- Fixed axle of a hub-motor wheel on an indoor robot. The wheel turns round it; one end is held in a suspension arm.
- Positions in mm from the tyre's middle, outward positive.
- Arm: a slot 17.1 wide, from −65 to −37. Slot floor and clamp grip the axle 14 apart, above and below.
- Two 6003 bearings (bore 17), at −29 to −19 and 30 to 40. A 1 mm shim ring sits inboard of the outer one.
- Shaft seal, bore 17, at −33.5 to −29.5.
- Motor stator, bore 20, from −10 to 10, with a 6 × 6 × 14 parallel key. A brake is at 11 to 25; its bore is 20.1 as far as 15, and 42 beyond.
- A 6 mm cable enters at the arm's end, in silicone sleeving 8 outside and 6.4 inside; its cores must come out between inner bearing and stator, through sleeving 7 outside and 5.4 inside.
- Load: 1,700 N upward at 0 (the full robot on one wheel, times three), and 13 N·m of motor torque.
- 600 a year.

All seats share one axis, so the axle is turned, from C45, 105 mm long. A 22 mm collar from −19 to −10 locates the inner bearing on one side and the stator on the other. The 20 mm seat ends at 29 and forms the shoulder for the shim.

The cable needs an 8 mm bore, which stops at −10, level with the stator. A 7 mm cross hole through the collar lets the cores out on both sides. The collar is the thickest place, and 1 mm stays on each side of the hole.

Two milled flats, 14 apart, take the torque into the arm. The weakest section is where they end, at the arm's face: 1,700 N × 37 mm = 63 N·m on 394 mm³ is 160 MPa, about half of what C45 yields at. The key sees 13 N·m / 10 mm = 1,300 N in a keyway 3.5 deep. Blackening protects the steel without changing the seats.

The part in CadQuery (millimetres):

```python
"""Axle. Z runs outward along it from the tyre's middle; X is upright on the robot, so the flats lie above and below."""

import cadquery as cq

SIDES = (-1, 1)
TRACK = 352
STATOR_HALF = 10
BEARING_BORE = 17
BEARING_W = 10
BEARING_ZS = (-29, 30)
JOURNAL_R = BEARING_BORE / 2 - 0.005
BEARING_SHIM_T = 1
AXLE_END, AXLE_SEAT_D, AXLE_COLLAR_D, AXLE_FLATS, AXLE_BORE, LEAD_HOLE = -65, 20, 22, 14, 8, 7
KEY_W, KEY_L, KEY_DEPTH = 6, 14, 3.5  # parallel key DIN 6885
ARM_X = 125
ARM_W = 27.8

INNER_FACE = BEARING_ZS[0] + BEARING_W
AXLE_TIP, AXLE_SHOULDER, STATOR_SEAT_R = BEARING_ZS[1] + BEARING_W, BEARING_ZS[1] - BEARING_SHIM_T, AXLE_SEAT_D / 2 - 0.015
AXLE_OUTER = ((JOURNAL_R - 0.5, AXLE_TIP), (JOURNAL_R, AXLE_TIP - 0.5), (JOURNAL_R, AXLE_SHOULDER), (STATOR_SEAT_R - 0.3, AXLE_SHOULDER),
              (STATOR_SEAT_R, AXLE_SHOULDER - 0.8), (STATOR_SEAT_R, -STATOR_HALF), (AXLE_COLLAR_D / 2, -STATOR_HALF), (AXLE_COLLAR_D / 2, INNER_FACE))
AXLE_INNER = ((JOURNAL_R, INNER_FACE), (JOURNAL_R, AXLE_END + 1), (JOURNAL_R - 0.5, AXLE_END))
FLATS_END = ARM_X + ARM_W / 2 - TRACK / 2
LEAD_Z = (INNER_FACE - STATOR_HALF) / 2

flats = (
    cq.Workplane("XY", origin=(0, 0, AXLE_END))
    .pushPoints([(s * (AXLE_FLATS / 2 + 2), 0) for s in SIDES])
    .rect(4, BEARING_BORE)
    .extrude(FLATS_END - AXLE_END)
)
keyway = (
    cq.Workplane("YZ", origin=(AXLE_SEAT_D / 2 - KEY_DEPTH, 0, 0))
    .slot2D(KEY_L, KEY_W, 90)
    .extrude(KEY_W)
)
bore = cq.Workplane("XY", origin=(0, 0, AXLE_END)).circle(AXLE_BORE / 2).extrude(-STATOR_HALF - AXLE_END)
lead_hole = cq.Workplane("YZ", origin=(0, 0, LEAD_Z)).circle(LEAD_HOLE / 2).extrude(AXLE_COLLAR_D / 2, both=True)

axle = (
    cq.Workplane("XZ")
    .polyline([(0, AXLE_TIP), *AXLE_OUTER, *AXLE_INNER, (0, AXLE_END)])
    .close()
    .revolve(360, (0, 0, 0), (0, 1, 0))
    .cut(flats)
    .cut(keyway)
    .cut(bore)
    .cut(lead_hole)
)

result = axle
```
